A wall is needed between the smoky work bay of a laser cutter and the compartment that holds its glass laser tube. It belongs to the hood and lifts off with it, so it may only stand on the deck below.

Positions are x from mid-width and z from the floor. Deck: z = 742. Underside of the top sheet: z = 1078.5. Inner faces of the hood's sides: x = ±918.5. At the seam, folded flanges reach inward to x = ±895, and their bends end at z = 787.5. Drive parts stand in front of the wall, the nearest 4.5 mm from it.

The 12 mm laser beam crosses at x = -790, z = 950, and may be shifted 4 mm in alignment. Cables cross at x = 664, z = 920, in a grommet for a 34 mm hole. An M5 earth stud sits at x = 730, z = 1040. Yearly need: 600.

The wall carries almost no load; it has to fill an odd outline and keep smoke off the tube. One flat blank of 1.5 mm DC01 does that, except in two corners under the seam flanges, which need a loose cover each. It is laser-cut with all its holes, welded to the hood's top and sides, and coated with them.

Above the seam it is 1837 mm wide and touches both sides. Below z = 785 it narrows to 1788 mm, which passes the seam flanges with 1 mm to spare each side, so the hood can be lowered straight down. The bottom edge meets the deck at z = 742 without a fixing.

The narrow part leaves a corner open at each side, between the deck and the underside of the flange at z = 781.5: 24.5 mm wide and 39.5 mm high. Together they are 1935 mm², 2.7 times the beam hole, enough to let smoke through to the tube. The wall can't fill them and still pass the flanges, so each needs a loose cover of the same sheet, 40 mm wide and 39 mm high, with its top outer corner clipped 3 mm for the bend. The cover stands on the deck behind the wall, laps the wall's edge by 16 mm and is held by one M4 x 6 button-head screw in a clinch nut, pressed into the wall from the front. Its 5.5 mm hole, 8 mm from the inner edge and 20 mm above the deck, leaves room to set it down on the deck. Both covers are screwed on from the tube compartment once the hood is down, and must come off before it is lifted. The cover is a piece of its own, the same for both sides, and is asked of the hood's designer. It isn't drawn yet, and until both covers are fitted the corners stay open to smoke.

The wall's step lies at z = 785, 0.5 mm above the hood's own flange, with its corners clipped 3 mm for the bends. At z = 787.5, where the bends end, it would leave a slit 3 mm high at each side, about 72 mm². With the covers on, narrow gaps remain round them and under the steps, about 105 mm² for both sides together, a seventh of the beam hole.

The beam hole is 30 mm. A 12 mm beam shifted 4 mm either way sweeps 20 mm, so 5 mm remains all round, and the hole stays small enough to hold back most of the smoke. The 34 mm cable hole, the 5 mm hole for the earth stud and a 5.4 mm hole for each clinch nut complete the blank.

CAD program (CadQuery, mm):

```python
"""Partition. The rear wall of the work bay."""

import cadquery as cq

T, BEND = 1.5, 3  # sheet, and the inside radius of every bend
X_OUT = 920
Z_TOP = 1080
Z_SEAM = 783
FLANGE = 25
Y_PARTITION = 510  # front of the tube compartment
Z_DECK = 742
Z_BEAM = 950
X_MIRRORS = -790
HOOD_EARTH = (730, 1040)
GROMMET = 34
PARTITION_HOLE = (664, 920)
PLAY = 0.5  # over the hood's flange
COVER_LAP, Z_COVER_SCREW = 16, 762  # of the loose covers that close the lower corners
CLINCH_HOLE = 5.4  # for an M4 clinch nut

X_IN_TOP = X_OUT - T

x, z = X_OUT - FLANGE - 1, Z_SEAM + T + PLAY  # passes the seam flanges, and steps out over the hood's own
half = [(x, Z_DECK), (x, z), (X_IN_TOP - BEND, z), (X_IN_TOP, z + BEND), (X_IN_TOP, Z_TOP - T)]

wall = (
    cq.Workplane("XZ", origin=(0, Y_PARTITION + T, 0))
    .polyline(half + [(-u, v) for u, v in reversed(half)])
    .close()
    .pushPoints([(X_MIRRORS, Z_BEAM)])
    .circle(30 / 2)
    .pushPoints([PARTITION_HOLE])
    .circle(GROMMET / 2)
    .pushPoints([HOOD_EARTH])
    .circle(5 / 2)
    .pushPoints([(s * (x - COVER_LAP / 2), Z_COVER_SCREW) for s in (1, -1)])
    .circle(CLINCH_HOLE / 2)
    .extrude(T)
)

result = wall
```
